The chiller's top needs a cover that catches filling spills and seals round tank and hose fittings. Datum: cabinet centre, at the panels' top edge; x forward.

- Cabinet: 400 × 235 mm, corner radius 22. M4 threads behind the side walls at x ±124.5, 16.5 down.
- Two fittings, 24 across, at x -104, y ±46, standing on a rail 4 below the datum. They are 24 across up to height 22.5. The cover must lift off over them.
- Soft gaskets, 8 thick: one round the tank, 198/182 across, centred at x 5, free top at 8; one round each fitting, 35/23 across, free top at 4. Squeeze them by about a quarter.
- Loose lid at x -18: 140 across, 2.5 thick, with a 122.8 spigot.

A caught hose pulls 100 N on a fitting at height 87; the cover must help hold it. Glycol gets spilled. 2,000 a year.

Deck, lid seat, skirt and sealing ribs in one piece suit an injection moulding, in flame-retardant ABS with 3 mm walls and 1° of draft on the skirt.

The deck is sunk 4 mm below its rim, so filling spills run into the tank and not over the sides. A recess of 2.5 mm lets the lid lie flush. Ribs 1.6 mm wide at their tips press the tank's gasket by 2.4 mm and the small ones by 2 mm.

The holes round the fittings are 24.6 mm. They pass over them, yet catch them after 0.3 mm. If the rail gave no help, the deck would push back with 100 × 91 / 16.5 = 550 N. Over 24 × 3 mm that is under 8 MPa.

The skirt is short and dips into four lobes where the screws are, with ribs behind that bear on the side walls. The four screw holes are drilled in a jig afterwards, because they lie across the mould's pull.

The part in FreeCAD (millimetres):

```python
"""Cover. Its origin is on its ledge, 3 above the panels' top edge; heights among the constants are from the floor."""

import math

import FreeCAD as App
import Part
from FreeCAD import Vector

LENGTH = 400
WIDTH = 235
TOP = 516
PLATE = 1.5
HALF_W = WIDTH / 2
RAIL_Z = 510.5  # underside of the rail that the fittings stand on
COVER_L, COVER_W, COVER_R, COVER_WALL, DRAFT = 409, 244, 26.5, 3, 1
LOBE_X, LOBE_W, LOBE_Z, LOBE_SCREW_Z = 124.5, 74, 491, 499.5
SKIRT_Z, LEDGE_Z, CREST_Z, DECK_Z = 506, TOP + COVER_WALL, 534, 530
CREST_X, CREST_BOW, CREST_Y = 173, 13, 90
STEP_REAR, STEP_Y, STEP_END, STEP_LEAN, SCOOP_X, SCOOP_Y = -188, 108, 118, 15, 181, 56
LID_X = -18
LID_D = 140
LID_T = 2.5
FILL_D = 124
NOZZLE_X = -104
NOZZLE_Y = 46
SOCKET_D = 24
PORTS = [(NOZZLE_X, -NOZZLE_Y), (NOZZLE_X, NOZZLE_Y)]
PORT_RIB_R = 15.5
PORT_SQUEEZE = 2
TANK_X = 5
RIM_R = 99
GASKET_W = 8
GASKET_T = 8
GASKET_SQUEEZE = 2.4
LOBE_PROUD = COVER_W / 2 - HALF_W - (LOBE_SCREW_Z - 4 - LOBE_Z) * math.tan(math.radians(DRAFT))


def rectangle(length, width):
    """The corners of a centred rectangle, anticlockwise."""
    x, y = length / 2, width / 2
    return [(-x, -y), (x, -y), (x, y), (-x, y)]


def outline(corners, radius, z, inset=0):
    """A wire round anticlockwise corners, rounded and then offset so far inwards."""
    points = [Vector(x, y, z) for x, y in corners]
    arcs = []
    for before, corner, after in zip(points[-1:] + points[:-1], points, points[1:] + points[:1]):
        a = (corner - before).normalize()
        b = (after - corner).normalize()
        turn = math.atan2(a.x * b.y - a.y * b.x, a.dot(b))
        side = math.copysign(1, turn)
        left_a, left_b = Vector(-a.y, a.x, 0), Vector(-b.y, b.x, 0)
        centre = corner - a * (radius * math.tan(abs(turn) / 2)) + left_a * (side * radius)
        r = radius - side * inset
        arcs.append((centre - left_a * (side * r),
                     centre + (corner - centre).normalize() * r,
                     centre - left_b * (side * r)))
    edges = []
    for arc, following in zip(arcs, arcs[1:] + arcs[:1]):
        edges.append(Part.Arc(*arc).toShape())
        edges.append(Part.LineSegment(arc[2], following[0]).toShape())
    return Part.Wire(edges)


def drafted(corners, radius, z, inset, height, taper):
    """A rounded outline raised with its walls leaning inwards."""
    lean = height * math.tan(math.radians(taper))
    return Part.makeLoft([outline(corners, radius, z, inset),
                          outline(corners, radius, z + height, inset + lean)], True, True)


def level_edges(shape, z):
    """The edges that lie flat at this height."""
    return [e for e in shape.Edges if abs(e.BoundBox.Center.z - z) < 0.1 and e.BoundBox.ZLength < 0.1]


def crest_outline(inset, z):
    x, y, r = CREST_X - inset, CREST_Y - inset, 18 - inset
    bow_r = (y ** 2 + CREST_BOW ** 2) / (2 * CREST_BOW)
    bow_x = x - bow_r
    # the corner's arc touches the bow and the straight side
    centre = Vector(bow_x + math.sqrt((bow_r - r) ** 2 - (y - r) ** 2), y - r, 0)
    out = (centre - Vector(bow_x, 0, 0)).normalize()
    on_bow = centre + out * r
    middle = centre + (out + Vector(0, 1, 0)).normalize() * r
    on_side = centre + Vector(0, r, 0)

    def at(p, sx, sy):
        return Vector(sx * p.x, sy * p.y, z)

    edges = []
    for s in (-1, 1):
        edges += [
            Part.Arc(at(on_bow, s, s), at(middle, s, s), at(on_side, s, s)).toShape(),
            Part.LineSegment(at(on_side, s, s), at(on_side, -s, s)).toShape(),
            Part.Arc(at(on_side, -s, s), at(middle, -s, s), at(on_bow, -s, s)).toShape(),
            Part.Arc(at(on_bow, -s, s), Vector(-s * x, 0, z), at(on_bow, -s, -s)).toShape()]
    return Part.Wire(edges)


def cover_body(inset):
    """The cover as a solid, so far inside its outer face: skirt, stepped roof, sunken deck and the lid's seat."""
    crest, deck = CREST_Z - LEDGE_Z - inset, DECK_Z - LEDGE_Z - inset
    half = [(STEP_REAR, STEP_Y), (STEP_END, STEP_Y), (STEP_END + 120, STEP_Y + 40), (SCOOP_X + 100, SCOOP_Y + 70), (SCOOP_X, SCOOP_Y)]
    roof = Part.makeLoft([outline(rectangle(COVER_L - 6, COVER_W - 6), COVER_R - 3, -inset, inset),
                          crest_outline(0, crest)], True, True)
    plan = [(x, -y) for x, y in half] + half[::-1]  # the ledge round rear and sides, the scoop in front
    roof = roof.common(drafted(plan, 16, -inset, inset, CREST_Z - LEDGE_Z + 1, STEP_LEAN))

    skirt = drafted(rectangle(COVER_L, COVER_W), COVER_R, LOBE_Z - LEDGE_Z, inset, LEDGE_Z - LOBE_Z - inset, DRAFT)
    if not inset:
        skirt = skirt.makeFillet(2, level_edges(skirt, 0))
    body = roof.fuse(skirt).removeSplitter()

    body = body.cut(Part.makeLoft([crest_outline(3 - inset / 3, crest),
                                   crest_outline(9 - inset / 3, deck)], True, True))
    for z, radius in ((crest, 2.5), (deck, 4)):
        body = body.makeFillet(radius, level_edges(body, z))

    risers = []
    for face in body.Faces:
        u0, u1, v0, v1 = face.ParameterRange
        normal = face.normalAt((u0 + u1) / 2, (v0 + v1) / 2)
        if abs(normal.z - math.sin(math.radians(STEP_LEAN))) < 0.02:
            risers += face.Edges
    body = body.makeFillet(1.5, [e for e in risers if sum(e.isSame(other) for other in risers) == 1
                                 and e.CenterOfMass.z > 0.05 - inset])

    seat_r = LID_D / 2 + 0.7 + inset
    return body.cut(Part.makeCone(seat_r, seat_r + LID_T * math.tan(math.radians(3)), LID_T,
                                  Vector(LID_X, 0, deck - LID_T)))


def under_skirt():
    """All that lies under the skirt's edge, which dips into a lobe at each screw."""
    edge, tip = SKIRT_Z - LEDGE_Z, LOBE_Z - LEDGE_Z
    lobes = [(x + k * LOBE_W / 2, edge if k else tip) for x in (LOBE_X, -LOBE_X) for k in (1, 0, -1)]
    profile = Part.Face(outline([(LENGTH, edge), *lobes, (-LENGTH, edge), (-LENGTH, -100), (LENGTH, -100)], 16, 0))
    profile.Placement = App.Placement(Vector(0, -WIDTH, 0), App.Rotation(Vector(1, 0, 0), 90))
    return profile.extrude(Vector(0, 2 * WIDTH, 0))


def moulded_cover():
    seals = [((TANK_X, 0, TOP - GASKET_SQUEEZE), RIM_R - GASKET_W / 2), *[((*at, RAIL_Z + PLATE - PORT_SQUEEZE), PORT_RIB_R) for at in PORTS]]
    room = cover_body(COVER_WALL)
    for seat, r in seals:  # ribs press on the gaskets of tank and sockets
        base = Vector(*seat) + Vector(0, 0, GASKET_T - LEDGE_Z)
        rib = Part.makeCone(r + 0.8, r + 1.05, 14, base).cut(Part.makeCone(r - 0.8, r - 1.05, 14, base))
        room = room.cut(rib)

    rib_h = TOP - LOBE_Z
    lean = rib_h * math.tan(math.radians(0.5))
    for x in (-LOBE_X, LOBE_X):  # ribs behind the lobes bear on the side panels
        for y in (-(WIDTH + 3) / 2, (WIDTH + 3) / 2):
            for dx in (-4, 4):
                wires = []
                for z, inset in ((-COVER_WALL, 0), (-COVER_WALL - rib_h, lean)):
                    corners = [Vector(x + dx + px, y + py, z) for px, py in rectangle(2 - 2 * inset, 3 - 2 * inset)]
                    wires.append(Part.makePolygon(corners + corners[:1]))
                room = room.cut(Part.makeLoft(wires, True, True))

    cover = cover_body(0).cut(room).cut(under_skirt())
    depth = LID_T + COVER_WALL
    openings = [((LID_X, 0), FILL_D / 2)]
    openings += [(at, SOCKET_D / 2 + 0.3) for at in PORTS]  # these holes steady the sockets against the pull of a hose
    for (x, y), r in openings:
        cover = cover.cut(Part.makeCone(r - depth * math.tan(math.radians(DRAFT)), r, depth,
                                        Vector(x, y, DECK_Z - LEDGE_Z - depth)))
    return cover


cover = moulded_cover()
for x in (-LOBE_X, LOBE_X):
    for s in (-1, 1):
        cover = cover.cut(Part.makeCylinder(4.5 / 2, 12, Vector(x, s * (HALF_W + LOBE_PROUD) - 6, LOBE_SCREW_Z - LEDGE_Z),
                                            Vector(0, 1, 0)))

result = cover
Part.show(result)
```
